Folded, this measuring arm lies along the front of a paper trimmer; swung out 90 degrees, it continues the paper fence and carries marks to at least 356 mm from the cut. Distances are from its pivot, heights from the table. The pivot is a 6.5 mm boss between a washer at 3.4 mm and the bed, which lies at 8 to 10 mm. The recess reaches from 10 mm in front of the pivot to 5.5 mm behind it, and ends 298 mm along at a land that clears 6.1 mm. Its floor, at 3.4 mm, is open from 286 to 297 mm along, from the front to 0.9 mm short of the pivot's line. With the arm open, the fence's line lies 10 mm left and the cut 105 mm behind. Stops stand 7.5 mm left, by the front skirt, and 9.5 mm right, 13 to 21 mm behind; a detent ramp's crest is at radius 28.8 mm, 25.5 degrees behind the line that runs right from the pivot. The tip may be bumped sideways with 15 N. Make 50,000 a year.

A long, light bar with its own spring suits injection-moulded ABS. The bar is 286.5 x 15.5 mm and 6.5 mm high, flush with the bed. It is a channel with 2 mm walls and cross ribs every 48 mm, and its marks run to 400 mm from the cut.

The hub must fit under the bed, so hub and neck are 4.3 mm thick. A bump of 15 N gives 4,300 N mm at the neck, or 26 MPa over 15.2 x 4.3 mm. From there the side walls taper from 3.5 mm to 2 mm. A tail 28 mm long reaches the rear stop, which keeps the force there near 150 N.

A curved finger on the tail springs 1.2 mm over the ramp and holds the arm open. A peg near the tip ends 0.2 mm above the table and keeps the bar level. A 2.4 mm thick lip on the tip tucks under the land.

The part in CadQuery (millimetres):

```python
"""Swing arm. Origin: underside, on the pivot."""

import math

import cadquery as cq

INCH = 25.4
WALL, RIB, DRAFT, ROOT_R = 2, 1.2, 1, 0.6
PLAY = 0.2  # running fits between mouldings
TICK_VEE = (0.35, 0.2)
WIDTH_INCH, WIDTH_MM = {1: 1.5, 2: 2.2, 4: 3, 8: 4}, {1: 1.5, 5: 2.5, 10: 3.5}  # every so many ticks: their length
WIDTH = 141
LEDGE = 3.4
BED = 10
UNDER = BED - WALL
CUT_Y = 44.5
SWING_R = 10
PIVOT_Y = SWING_R - WIDTH / 2  # from the trimmer's middle; folded, the arm's edge lies in line with the trimmer's front
ARM_W, ARM_X0, ARM_X1 = 15.5, SWING_R + 0.3, 296.8
ARM_Z = LEDGE + PLAY / 2
ARM_H, INNER = BED - ARM_Z, ARM_W - SWING_R  # its height, and its inner edge from the pivot
HUB_R, HUB_H, HUB_FILLET, GUSSET_X, TAIL_Y = 7.5, UNDER - PLAY - ARM_Z, 1, 24, 9.5
ROOT_WALL, BAY_R = 3.5, 4
TAIL = [(0, TAIL_Y), (-26, TAIL_Y), (-28, 5.5), (-28, 2.5), (-4, -6)]
FINGER_R, FINGER_T, FINGER_ROOT, NOSE_ANGLE, NOSE_R = 27, 3, 168, 113, 1.5  # detent spring
PEG_X, PEG_Y, PEG_D, ARM_RIBS = 290, -4.4, 5, range(50, 290, 48)
LIP_L, LIP_W, LIP_T, LIP_LEAD = 5, 10, 2.4, (3, 1.5)  # on the arm's tip, under the land
BOSS_D = 6.5


def lean(height, angle=DRAFT):
    """How far a drafted wall leans over its height."""
    return height * math.tan(math.radians(angle))


def web(corner, gap):
    """Fills a corner of the hub; gap = the rounded open space beside it, at the hub's top."""
    space = cq.Workplane("XY", origin=(0, 0, HUB_H)).placeSketch(gap).extrude(-HUB_H, taper=DRAFT / 2)
    return cq.Workplane("XY").center(*corner).rect(3.4, 3.4).extrude(HUB_H).cut(space)


def engrave_scale(body, zero, y, across, pitch, numbers, lengths, section=TICK_VEE):
    """Ticks counted from zero, inward from the edge at y; lengths = {every so many ticks: their length}."""
    wide, deep = section
    ticks = []
    for every, length in lengths.items():
        tick = (
            cq.Workplane("XZ", origin=(zero, y, ARM_H))
            .polyline([(0, -deep), (wide, deep), (-wide, deep)])
            .close()
            .extrude(-across * length)
            .val()
        )
        ticks += [
            tick.moved(cq.Location((n * pitch, 0, 0)))
            for n in numbers
            if max(k for k in lengths if n % k == 0) == every
        ]
    return body.cut(cq.Compound.makeCompound(ticks))


# hub with its neck, gusset and tail
hub_lean = lean(HUB_H, DRAFT / 2)
neck = (
    cq.Workplane("XY")
    .moveTo(0, HUB_R)
    .threePointArc((-HUB_R, 0), (0, -HUB_R))
    .lineTo(ARM_X0 + ROOT_R, -HUB_R)
    .lineTo(ARM_X0 + ROOT_R, 0)
    .close()
    .extrude(HUB_H, taper=DRAFT / 2)
)
tail = (
    cq.Workplane("XY")
    .polyline(
        [(ARM_X0, -SWING_R + ROOT_R), (GUSSET_X, 0), (GUSSET_X, INNER - PLAY), *TAIL, (ARM_X0, TAIL[-1][1])]
    )
    .close()
    .extrude(HUB_H, taper=DRAFT / 2)
)

# the detent's finger and nose
half = FINGER_T / 2
finger = (
    cq.Workplane("XZ")
    .polyline(
        [
            (FINGER_R - half, 0),
            (FINGER_R + half, 0),
            (FINGER_R + half - hub_lean, HUB_H),
            (FINGER_R - half + hub_lean, HUB_H),
        ]
    )
    .close()
    .revolve(FINGER_ROOT - NOSE_ANGLE, (0, 0), (0, 1))
)
finger_end = (
    cq.Workplane("XZ", origin=(FINGER_R, 0, 0))
    .polyline([(0, 0), (half, 0), (half - hub_lean, HUB_H), (0, HUB_H)])
    .close()
    .revolve(180, (0, 0), (0, 1))
)
nose = cq.Solid.makeCone(NOSE_R, NOSE_R - hub_lean, HUB_H, cq.Vector(FINGER_R + half, 0, 0))
finger = (
    finger.union(finger_end.rotate((0, 0, 0), (0, 0, 1), FINGER_ROOT - NOSE_ANGLE))
    .union(finger_end.rotate((FINGER_R, 0, 0), (FINGER_R, 0, 1), 180))
    .union(cq.Workplane(obj=nose))
    .rotate((0, 0, 0), (0, 0, 1), NOSE_ANGLE)
)

# fillets at the neck and at the finger's root
neck_gap = (
    cq.Sketch()
    .push([(ARM_X0 + hub_lean - 2, -HUB_R + hub_lean - 2)])
    .rect(4, 4)
    .reset()
    .vertices(">X and >Y")
    .fillet(HUB_FILLET + hub_lean)
)
finger_x = -math.sqrt((FINGER_R - half) ** 2 - TAIL_Y**2)
finger_gap = (
    cq.Sketch()
    .circle(FINGER_R - half + hub_lean)
    .push([(finger_x, TAIL_Y - hub_lean + 2)])
    .rect(8, 4, mode="i")
    .reset()
    .vertices("<X")
    .fillet(HUB_FILLET + hub_lean)
)

hub = (
    tail.union(neck)
    .union(finger)
    .union(web((ARM_X0, -HUB_R), neck_gap))
    .union(web((finger_x, TAIL_Y), finger_gap))
    .cut(cq.Workplane("XY").circle((BOSS_D + PLAY) / 2).extrude(HUB_H))
)

arm = (
    cq.Workplane("XY")
    .center((ARM_X0 + ARM_X1) / 2, (INNER - SWING_R) / 2)
    .rect(ARM_X1 - ARM_X0, ARM_W)
    .extrude(ARM_H, taper=DRAFT)
    .union(hub)
)

# channel with cross ribs; toward the neck the walls thicken and the channel ends in a round
ceiling = ARM_H - WALL
flare = lean(ceiling)
walls = [
    (ARM_X0 + WALL - flare, ROOT_WALL - flare),
    (ARM_RIBS[0], WALL - flare),
    (ARM_X1 - WALL + flare, WALL - flare),
]
outline = [(x, t - SWING_R) for x, t in walls] + [(x, INNER - t) for x, t in reversed(walls)]
bays = cq.Sketch().polygon(outline + outline[:1]).vertices("<X").fillet(BAY_R + flare)
ribs = (
    cq.Workplane("XY", origin=(0, 0, ceiling))
    .pushPoints([(x, 0) for x in ARM_RIBS])
    .rect(RIB, 2 * ARM_W)
    .extrude(-ceiling, taper=DRAFT)
)
channel = cq.Workplane("XY").placeSketch(bays).extrude(ceiling, taper=DRAFT).cut(ribs)
channel = (
    channel.edges()
    .filter(
        lambda e: e.Center().z > ceiling - 0.01 or (e.Center().z > 0.01 and e.Center().x > GUSSET_X)
    )
    .fillet(ROOT_R / 2)
)
arm = arm.cut(channel)

# peg that keeps the open arm level
peg_lean = lean(UNDER - PLAY, DRAFT / 2)
peg_end = ceiling - (UNDER - PLAY)
peg = (
    cq.Workplane("XZ", origin=(PEG_X, PEG_Y, 0))
    .polyline(
        [
            (PEG_D / 2 - RIB, ceiling),
            (PEG_D / 2 - RIB + peg_lean, peg_end),
            (PEG_D / 2 - peg_lean, peg_end),
            (PEG_D / 2, ceiling),
        ]
    )
    .close()
    .revolve(360, (0, 0), (0, 1))
)
arm = arm.union(peg)

# lip that slides under the land
lip_y = INNER - WALL - ROOT_R
lip = (
    cq.Workplane("YZ", origin=(ARM_X1 + LIP_L, 0, 0))
    .polyline(
        [
            (lip_y - LIP_W, 0),
            (lip_y, 0),
            (lip_y, LIP_T - LIP_LEAD[1]),
            (lip_y - LIP_LEAD[0], LIP_T),
            (lip_y - LIP_W, LIP_T),
        ]
    )
    .close()
    .extrude(-LIP_L - WALL / 2)
)
arm = arm.union(lip)

zero = PIVOT_Y - CUT_Y  # open, both scales count from the cut
arm = engrave_scale(arm, zero, -SWING_R, 1, INCH / 8, range(37, 127), WIDTH_INCH)  # to 15 3/4 inches
arm = engrave_scale(arm, zero, INNER, -1, 1, range(116, 401), WIDTH_MM)  # to 400 mm

result = arm
```
